- Joins the two struts of a camera boom to a robot's body.
- Datum: midway between the struts' feet; x across, y toward the robot's rear.
- Struts: aluminium tube, 35 mm square with 2 mm walls, welded on top at (±115, 0). They lean 27 degrees from upright, mostly forward.
- Three cables of up to 6 mm come down inside one strut; the other must drain.
- Body: four M8 screws from above at x = ±24 and ±68, y = 22. They pass through a 15 mm spacer and a 2 mm sheet into a 12 mm thick tapped seat. Under each strut the spacer has a 22 mm hole and the sheet a 38 mm one.
- Room: cover walls at x = ±142 and y = 43.
- Load: 1.2 kN up or down, shared by the struts.
- Rain and sun.
- 30 a year.

Aluminium struts want an aluminium foot to weld to. A sawn length of 70 × 35 mm 6061-T6 flat bar needs only drilling before it is welded and coated with the boom.

Cut at the lean, each strut's foot covers about 35 × 39 mm. With a length of 280 mm, some 4 mm of bar is left outside it for the weld. The four 9 mm screw holes lie between the struts, with about 26 mm from the outer heads to the tubes for a key.

Strength is no issue. With 0.6 kN at a strut, 47 mm from the nearest screw, the bar sees 28 N m and about 2 MPa. The 35 mm height brings the stack to 64 mm, which suits M8 × 65 screws. A 22 mm hole under each strut passes the cables on one side and lets water out on the other.

CAD program (FreeCAD, mm):

```python
"""Boom foot. The origin is the middle of the bar's underside, 6 mm behind and 35 mm below the middle between the struts' feet."""

import FreeCAD as App
import Part
from FreeCAD import Vector

SIDES = (1, -1)
CLEAR = {3: 3.4, 4: 4.5, 5: 5.5, 6: 6.6, 8: 9, 10: 11, 12: 12.5, 16: 16.5}
CABLE_WAY = 22
BOOM_SEAT_Y = -812
FOOT_X, FOOT_Y, FOOT_W, FOOT_H = 140, -828, 70, 35
FOOT_BOLT_XS = (-68, -24, 24, 68)
STRUT_FOOT = (115, -834)


def through(diameter, points, reach):
    """Holes square to the XY plane, to reach on either side of it."""
    return [Part.makeCylinder(diameter / 2, 2 * reach, Vector(x, y, -reach)) for x, y in points]


height = FOOT_H

bar = Part.makeBox(2 * FOOT_X, FOOT_W, height, Vector(-FOOT_X, -FOOT_W / 2, 0))
holes = through(CLEAR[8], [(x, BOOM_SEAT_Y - FOOT_Y) for x in FOOT_BOLT_XS], reach=height)
holes += through(CABLE_WAY, [(side * STRUT_FOOT[0], STRUT_FOOT[1] - FOOT_Y) for side in SIDES], reach=height)  # the head's cables, and the struts' drains
bar = bar.cut(holes)

result = bar
Part.show(result)
```
